This block is the last housing before the welding nozzle. It holds the cover glass's drawer and an air jet that shields the glass. Distances run forward from its rear face, heights from the beam's axis.

- Lens housing behind: Ø30 beam exit; M5 threads at ±28 sideways, ±24 in height; 6 mm dowels at ±30 sideways, 12 below.
- Drawer: 43.8 wide, 8 thick, against the lens housing. It slides in from below, and its end stops 26 above the axis. One screw must lock it.
- Air jet, bought, M8 × 12 stud: from one side at 21 forward, its seat 36 from the axis. Air at 6 bar leaves on the other side with the spatter.
- Nozzle: at 93 forward, four M4 on a 56 mm circle.
- Filler wire unit on top: sole 36 above the axis, M5 at 44 and 62 forward, 6 mm dowels at 53 forward, ±15 sideways.

150 a year.

All the work is bores, slots and threads round one axis, so I mill it from Ø90 bar of 6061-T6. A Ø30 bore carries the beam through its 93 mm.

The rear face has a slot 44 mm wide and 8.2 mm deep, open at the bottom, whose closed end centres the glass. An M4 set screw in the side locks the drawer. A window, 16 mm along the beam and 32 mm high, lets the jet's fan blow right across; 4.8 mm of metal remains between it and the slot.

The top is milled flat 36 mm above the axis, giving a 54 mm wide seat for the wire unit. The four M5 × 60 screws to the lens housing sit in counterbores 43 mm deep from the nozzle's end, so the nozzle covers nothing that must stick out.

The part in FreeCAD (millimetres):

```python
"""Slide block. x runs forward along the beam, y toward the air jet's side and z down; the rear face lies at x = -68, and the beam's axis at y = 180, z = 0."""

import math
import FreeCAD as App
import Part
from FreeCAD import Vector

PITCH = {3: 0.5, 4: 0.7, 5: 0.8, 6: 1, 8: 1.25, 10: 1.5, 12: 1.75, 16: 2, 20: 2.5}
TAP_DRILL = {3: 2.5, 4: 3.3, 5: 4.2, 6: 5, 8: 6.8, 10: 8.5, 12: 10.2, 16: 14, 20: 17.5}
CLEARANCE = {3: 3.4, 4: 4.5, 5: 5.5, 6: 6.6, 8: 9, 10: 11, 12: 13.5, 16: 17.5, 20: 22}
COUNTERBORE = {3: 6.5, 4: 8, 5: 10, 6: 11, 8: 15, 10: 18, 12: 20, 16: 26, 20: 33}
X, Y, Z = Vector(1, 0, 0), Vector(0, 1, 0), Vector(0, 0, 1)


def polar(radius, angle):
    return radius * math.cos(math.radians(angle)), radius * math.sin(math.radians(angle))


def ring(circle, count, start=0):
    return tuple(polar(circle / 2, start + 360 * k / count) for k in range(count))


def corners(w, h):
    return (w / 2, h / 2), (-w / 2, h / 2), (-w / 2, -h / 2), (w / 2, -h / 2)


def blind_hole(start, way, d, depth, tap=False, tip=140):
    """Drilled from start into the metal. tap: d is the thread; tip: the drill's angle."""
    r = d / 2
    core = TAP_DRILL[d] / 2 if tap else r
    drilled = depth + (3 * PITCH[d] if tap else 0)
    side = [(r, 0), (r, depth)]
    if tap:
        side += [(core, depth), (core, drilled)]
    points = [(0, 0), *side, (0, drilled + core / math.tan(math.radians(tip / 2))), (0, 0)]
    profile = Part.Face(Part.makePolygon([Vector(x, 0, z) for x, z in points]))
    hole = profile.revolve(Vector(0, 0, 0), Z, 360)
    hole.Placement = App.Placement(start, App.Rotation(Z, way))
    return hole


SENSOR_T = 45
HUB_L = 70
HEAD_PLATE_T, BODY_W, SLIDE_FLAT = 20, 90, 36
BEAM_Y = SENSOR_T + HUB_L + HEAD_PLATE_T + BODY_W / 2
SLIDE_X = -68
NOZZLE_X = 25
DRAWER_T = 8
DRAWER_W = 44
DRAWER_PLAY = 0.2
LENGTH = NOZZLE_X - SLIDE_X

SLIDE_SCREWS, SLIDE_SCREW_M, SLIDE_SCREW_GRIP = corners(56, 48), 5, 50
NOZZLE_SCREWS, NOZZLE_SCREW_M = ring(56, 4, 45), 4
NOZZLE_TAP_DEPTH = math.ceil(16 - 8 + 2 * PITCH[NOZZLE_SCREW_M])
SIDE_ARM_T, SIDE_ARM_X = 10, -18
SIDE_ARM_SCREWS, SIDE_ARM_SCREW_M = ((-6, 0), (12, 0)), 5
SIDE_ARM_TAP_DEPTH = math.ceil(20 - SIDE_ARM_T + 2 * PITCH[SIDE_ARM_SCREW_M])
SLIDE_PINS = ((-30, 12), (30, 12))
SIDE_ARM_PINS = ((3, -15), (3, 15))
PIN_D, PIN_L = 6, 16
DRAWER_STOP, DRAWER_L = 26, 80  # the slot's closed end centres the glass on the beam
JET_X, JET_STEM = SLIDE_X + 21, 12

# Flat on top
cuts = [Part.makeBox(LENGTH, BODY_W, BODY_W / 2, Vector(SLIDE_X, BEAM_Y - BODY_W / 2, -SLIDE_FLAT - BODY_W / 2))]

# Bore along the beam
cuts.append(Part.makeCylinder(15, LENGTH, Vector(SLIDE_X, BEAM_Y, 0), X))

# Slide screws, sunk from the front
for y, z in SLIDE_SCREWS:
    head = Vector(SLIDE_X + SLIDE_SCREW_GRIP, BEAM_Y + y, z)
    cuts.append(Part.makeCylinder(COUNTERBORE[SLIDE_SCREW_M] / 2, LENGTH - SLIDE_SCREW_GRIP, head, X))
    cuts.append(Part.makeCylinder(CLEARANCE[SLIDE_SCREW_M] / 2, SLIDE_SCREW_GRIP, Vector(SLIDE_X, BEAM_Y + y, z), X))

# Nozzle screws
for y, z in NOZZLE_SCREWS:
    cuts.append(blind_hole(Vector(NOZZLE_X, BEAM_Y + y, z), -X, NOZZLE_SCREW_M, NOZZLE_TAP_DEPTH, tap=True))

# Drawer slot in the rear face
slot_depth = DRAWER_T + DRAWER_PLAY
slot = Part.makeBox(slot_depth, DRAWER_W, DRAWER_L, Vector(SLIDE_X, BEAM_Y - DRAWER_W / 2, -DRAWER_STOP))
cuts.append(slot.makeFillet(5, [e for e in slot.Edges if abs(e.Length - slot_depth) < 1e-6]))

# Slide pins
for y, z in SLIDE_PINS:
    cuts.append(blind_hole(Vector(SLIDE_X, BEAM_Y + y, z), X, PIN_D, PIN_L / 2 + 0.5))

# Jet window, from the side opposite the jet
window_y = BEAM_Y + SLIDE_FLAT - JET_STEM
a, b = Vector(JET_X + 8, window_y, -8), Vector(JET_X + 8, window_y, 8)
c, d = Vector(JET_X - 8, window_y, 8), Vector(JET_X - 8, window_y, -8)
window = Part.Wire([
    Part.LineSegment(a, b).toShape(),
    Part.Arc(b, Vector(JET_X, window_y, 16), c).toShape(),
    Part.LineSegment(c, d).toShape(),
    Part.Arc(d, Vector(JET_X, window_y, -16), a).toShape(),
])
cuts.append(Part.Face(window).extrude(Vector(0, -BODY_W, 0)))

# Jet's seat and thread
cuts.append(Part.makeCylinder(8, BODY_W / 2, Vector(JET_X, BEAM_Y + SLIDE_FLAT, 0), Y))
cuts.append(Part.makeCylinder(4, JET_STEM, Vector(JET_X, window_y, 0), Y))

# Drawer's set screw
cuts.append(Part.makeCylinder(2, BODY_W / 2, Vector(SLIDE_X + DRAWER_PLAY + DRAWER_T / 2, BEAM_Y + DRAWER_W / 2, 0), Y))

# Side arm's screws and pins
for x, y in SIDE_ARM_SCREWS:
    cuts.append(blind_hole(Vector(SIDE_ARM_X + x, BEAM_Y - y, -SLIDE_FLAT), Z, SIDE_ARM_SCREW_M, SIDE_ARM_TAP_DEPTH, tap=True))
for x, y in SIDE_ARM_PINS:
    cuts.append(blind_hole(Vector(SIDE_ARM_X + x, BEAM_Y - y, -SLIDE_FLAT), Z, PIN_D, PIN_L / 2))

block = Part.makeCylinder(BODY_W / 2, LENGTH, Vector(SLIDE_X, BEAM_Y, 0), X)
for tool in cuts:
    block = block.cut(tool)

result = block.removeSplitter()
Part.show(result)
```
